- Stiffens the bracket by which a diesel engine stands on its rubber mount. Two are used in each bracket, one near each side edge.
- The bracket is an angle of 12 mm S235, 140 mm wide, with 20 mm inside bend radius. Datum: the corner where the inner faces of its legs would meet.
- The level leg runs out 128 mm; the mount pushes up on it at 78 mm.
- The upright leg is 313 mm high. The engine's crankcase backs it only from 148 mm upward.
- Two M12 bolt heads, 26 mm across, have their lower edge at 185 mm. A socket must get onto them.
- Load: engine and alternator average 335 kg on each mount. With a 3 g jolt on the road, taken as the worst case, that is 9.9 kN.
- Oil, heat and steady engine vibration.
- 1,200 a year.

Without gussets the bracket's upright leg would bend below its bolts: 9.9 kN x 84 mm, to the middle of the plate, on 3,360 mm³ is 247 MPa, more than S235's 235. Two triangular plates between the legs take that bending instead, and reach up past the bolts.

Each is laser cut from 6 mm S235, with no folds, and welded in before the bracket is powder coated.

- It runs 120 mm along the level leg, well past the mount's centre at 78 mm and 8 mm short of the leg's end.
- It is 240 mm high. At 175 mm it would end 10 mm below the bolt heads, well clear of a socket, but that is too short. The mount's push swings the upright's foot away from the crankcase, which so gives it no support below the bolts, whose centres are at 198 mm. From 175 mm up to them the bare plate would still bear the whole 247 MPa.
- Above the bolts the bending dies away toward the leg's top at 313 mm; at 240 mm, where the gusset ends, it is down to 73/115 of the whole, 157 MPa. The gusset passes beside the bolt heads, with its inner face 17 mm from their centres: the heads, and a socket no wider than they are, clear it by 4 mm. From 175 mm upward it is welded on its outer side only, to keep that gap free.
- The inner corner is cut off by 25 mm, as a square one would ride on the 20 mm bend.
- Both tips are left 12 mm wide; a sharp point would melt away in the weld.

CAD program (CadQuery, mm):

```python
"""Foot gusset."""

import cadquery as cq

FOOT_R = 20
GUSSET_T = 6
GUSSET_TIP = 12
FOOT_GUSSET = (120, 240)  # reaches past the bolts; from 175 up it is welded on its outer side only


def gusset(wide, high, bend_r):
    """Its corner is cut off to clear the bend."""
    snipe = bend_r + 5
    return (
        cq.Workplane("YZ")
        .polyline([(-snipe, 0), (-wide, 0), (-wide, GUSSET_TIP), (-GUSSET_TIP, high), (0, high), (0, snipe)])
        .close()
        .extrude(GUSSET_T / 2, both=True)
    )


result = gusset(*FOOT_GUSSET, FOOT_R)
```
